In a motor's holding brake a spinning lined disc is clamped against a fixed plate, which is the piece wanted here. 100,000 are needed each year.

- Datum: shaft axis, and the lining face that presses on the plate. The lining is 54.6 mm outside and 46 mm inside, and presses with 163 N.
- Three M3 countersunk screws at radius 31.2, at 30°, 150° and 270°, hold the plate on 6.2 mm spacers level with the lining.
- A square hub turns inside it, 36.3 mm over its rounded corners.
- The stator's end lies 3.8 mm from the lining face; nothing may touch it.
- The housing's bore is 75.4 mm. Two thin leads pass the rim near 80°, their undersides 35.6 mm from the shaft's centre plane. Keep 2.5 mm clear of them.
- Temperature up to 110 °C, dry.

The stator leaves 3.8 mm, so the plate is 2.8 mm thick with its screw heads sunk flush, and 1 mm of air remains. The countersinks are 6.72 mm wide and leave a straight land of 1.1 mm under each head.

It is blanked from S235 strip and ground flat, since the lining runs against it. Taken as a straight beam between two screws, with a third of the load spread along it, it sees about 20 MPa.

The 38 mm bore clears the hub's corners by 0.85 mm and still lies well inside the lining. The outside is 70.4 mm, which leaves 2.3 mm between each screw hole and the rim, and 0.6 mm beside its countersink.

A full circle would come within about 1.2 mm of the leads. A flat at 32.5 mm from the axis opens that to 3.1 mm. There are three flats, midway between the screws, so the plate fits in any of its three positions.

CAD program (FreeCAD, mm):

```python
"""Brake plate. z = 0 is the stator's side, where the screw heads are sunk; the lining presses on the face at z = PLATE_T."""

import FreeCAD as App
import Part
from FreeCAD import Vector

PLATE_T = 2.8
PLATE_D = 70.4
PLATE_BORE = 38
PLATE_FLAT = 32.5
BRAKE_SCREWS = 3
BRAKE_SCREW_R = 31.2
SPACER_A = 30
M3_CLEAR = 3.4
M3_SINK = 6.72

ORIGIN = Vector(0, 0, 0)
Z = Vector(0, 0, 1)


def polar(shape, start):
    return [shape.rotated(ORIGIN, Z, start + i * 360 / BRAKE_SCREWS) for i in range(BRAKE_SCREWS)]


def plate_blank():
    # turned so that the seam of the rim is cut away with a flat
    blank = Part.makeCylinder(PLATE_D / 2, PLATE_T).rotated(ORIGIN, Z, SPACER_A + 60)
    blank = blank.cut(Part.makeCylinder(PLATE_BORE / 2, PLATE_T))
    # flats, so that it passes well under the brake's leads
    flat = Part.makeBox(PLATE_D, PLATE_D, PLATE_T, Vector(PLATE_FLAT, -PLATE_D / 2, 0))
    for tool in polar(flat, SPACER_A + 60):
        blank = blank.cut(tool)
    return blank


plate = plate_blank()

# 90 degree countersink, so its depth is the difference of the radii
screw_at = Vector(BRAKE_SCREW_R, 0, 0)
hole = Part.makeCylinder(M3_CLEAR / 2, PLATE_T, screw_at)
sink = Part.makeCone(M3_SINK / 2, M3_CLEAR / 2, (M3_SINK - M3_CLEAR) / 2, screw_at)
for tool in polar(hole.fuse(sink), SPACER_A):
    plate = plate.cut(tool)

result = plate.removeSplitter()
Part.show(result)
```
